- Turns half of a pool cleaner's front brush from the toothed ring inside the drive wheel.
- Ring: internal, 60 teeth, module 2, 20 degrees. It is moulded, and its tooth spaces widen inboard by 0.6 degrees a flank. The brush's axis lies 40 mm from the ring's.
- Measured outboard from the robot's mid-plane, the ring's teeth are open from 176 to 194 mm, where the wheel's web closes them.
- The brush's shaft ends in a hexagon, 13 mm across flats, from 175.5 to 186 mm, with a pilot for a 3.9 mm thread-forming screw in its end. A fixed bush ends at 175.2 mm.
- A jammed brush can load it with 2.5 N m. It normally runs at 78 rpm.
- Sand gets in, and water is the only lubricant.
- Yearly need: 60,000.

The centre distance settles the size: for an internal mesh at module 2, 60 minus twice 40/2 leaves 20 teeth. That turns the brush three times as fast as the wheel.

Jammed, the tooth force is 2.5 N m / 20 mm = 125 N. The teeth are on average 3.0 mm thick at the root, and the force acts up to 3.9 mm above it. Spread over the 14 mm face, it bends the root with 6 × 125 × 3.9/(14 × 3.0²) = 23 MPa. Acetal carries that and runs wet without grease. The teeth are thinned by 0.2 mm, to leave room for sand.

The force spreads only if the flanks run parallel, so the teeth are full size at 178 mm and narrow by 0.6 degrees a flank toward 192 mm, as the ring's spaces do. Tapered the other way, the flanks would touch at the outboard end and stand 2 × 14 × tan 0.6° = 0.29 mm apart at the other. Even if half the face came to bear, the load at the end would rise to four times the mean: up to 92 MPa at the root, where acetal yields at some 65. The tooth roots have a radius of 0.5 mm, because acetal cracks first at a sharp corner.

The gear is moulded, with a rim, a 2.5 mm web and a hub rather than a solid blank, so it cools evenly and stays round. The hub's hexagon socket takes the torque, and the screw only holds the gear on. The web sits deep enough for the screw's head to stay within the gear's width, clear of the wheel.

The part in FreeCAD (millimetres):

```python
"""Brush gear. Its axis is the z axis, and z is measured outboard from the robot's mid-plane."""

import FreeCAD as App
import Part
from FreeCAD import Vector
from math import acos, cos, degrees, pi, radians, sin, sqrt, tan

Z = Vector(0, 0, 1)
THIN = 2.5
DRAFT = 1.0
RIB_DRAFT = 0.6
SCREW = dict(d=3.9, pilot=3.2, clear=4.4, boss=8.0, well=9.0)  # thread-forming pan heads, A4
PLATE_Y = (171, 174)
MODULE = 2
BRUSH_TEETH = 20
BACKLASH = 0.4
TOOTH_ROOT_R = 0.5  # acetal cracks first at a sharp root
GEAR_Y, GEAR_WEB_Y = (178, 192), 186
HEX_AF = 13


def slope(degrees_):
    return tan(radians(degrees_))


def polar(r, degrees_, z):
    return Vector(r * cos(radians(degrees_)), r * sin(radians(degrees_)), z)


def line(a, b):
    return Part.LineSegment(a, b).toShape()


def arc(a, b, c):
    return Part.Arc(a, b, c).toShape()


def rounded(before, corner, after, r):
    """The start, middle and end of the arc that rounds a corner."""
    a, b = (corner - before).normalize(), (after - corner).normalize()
    half_turn = a.getAngle(b) / 2
    run = r * tan(half_turn)
    inward = (b - a).normalize()
    return corner - a * run, corner + inward * (r / cos(half_turn) - r), corner + b * run


def cone(at, axis, d, length, draft=DRAFT):
    """A round post or hole, d across at its foot, that narrows by draft."""
    return Part.makeCone(d / 2, d / 2 - length * slope(draft), length, at, axis)


def involute(teeth, low, high, thicker, grow, z):
    """The outline at height z of involute teeth from low under the pitch circle to high over it, with all sides moved out by grow."""
    pitch_r = MODULE * teeth / 2
    base_r = pitch_r * cos(radians(20))

    def roll(r):
        return tan(acos(base_r / r)) - acos(base_r / r)

    def half(r):
        return degrees((pi * MODULE / 4 + thicker / 2) / pitch_r + roll(pitch_r) - roll(r) + grow / base_r)

    root, tip = pitch_r - low + grow, pitch_r + high + grow
    start = base_r + 0.1  # the flanks are radial from here down to the root
    flank = [(r, half(r)) for r in (start, (start + tip) / 2, tip)]
    edges = []
    for k in range(teeth):
        mid, following = 360 * k / teeth, 360 * (k + 1) / teeth
        up = [polar(r, mid - a, z) for r, a in flank]
        down = [polar(r, mid + a, z) for r, a in reversed(flank)]
        root_1 = polar(root, mid + half(start), z)
        root_2 = polar(root, following - half(start), z)
        next_up = polar(start, following - half(start), z)
        fillet_1 = rounded(down[-1], root_1, root_2, TOOTH_ROOT_R)
        fillet_2 = rounded(root_1, root_2, next_up, TOOTH_ROOT_R)
        edges += [
            arc(*up),
            line(up[-1], down[0]),
            arc(*down),
            line(down[-1], fillet_1[0]),
            arc(*fillet_1),
            line(fillet_1[2], fillet_2[0]),
            arc(*fillet_2),
            line(fillet_2[2], next_up),
        ]
    return Part.Wire(edges)


def hexagon(across_flats, z):
    points = [polar(across_flats / sqrt(3), 60 * k, z) for k in range(6)]
    return Part.makePolygon(points + points[:1])


def hex_hub():
    """The hub that sits on the hexagon of the brush's shaft, and the cuts for its socket and screw."""
    start = PLATE_Y[1] + 1.5
    length = GEAR_WEB_Y + 1 - start
    hub = cone(Vector(0, 0, GEAR_WEB_Y + 1), -Z, HEX_AF + 7, length)
    socket = Part.makeLoft([
        hexagon(HEX_AF + 2 * (0.05 + length * slope(RIB_DRAFT)), GEAR_WEB_Y - length),
        hexagon(HEX_AF + 2 * 0.05, GEAR_WEB_Y),
    ], True, True)
    return hub, [socket, Part.makeCylinder(SCREW["clear"] / 2, 5, Vector(0, 0, GEAR_WEB_Y - 1))]


def cored(inner_r, web_top):
    """The hollows on both sides of a wheel's web."""
    return [cone(Vector(0, 0, GEAR_WEB_Y), -Z, 2 * inner_r, 12, -DRAFT), cone(Vector(0, 0, web_top), Z, 2 * inner_r, 30, -DRAFT)]


def spur(teeth):
    """Its teeth narrow outboard, as the ring's spaces do, so that the flanks run parallel."""
    narrowing = (GEAR_Y[1] - GEAR_Y[0]) * slope(RIB_DRAFT)
    wires = [involute(teeth, 1.1 * MODULE, MODULE, -BACKLASH / 2, grow, z) for grow, z in ((0, GEAR_Y[0]), (-narrowing, GEAR_Y[1]))]
    return Part.makeLoft(wires, True, True)


hub, socket = hex_hub()
gear = spur(BRUSH_TEETH)
for hollow in cored(15.2, GEAR_WEB_Y + THIN):
    gear = gear.cut(hollow)
gear = gear.fuse(hub)
for hole in socket:
    gear = gear.cut(hole)

result = gear
Part.show(result)
```
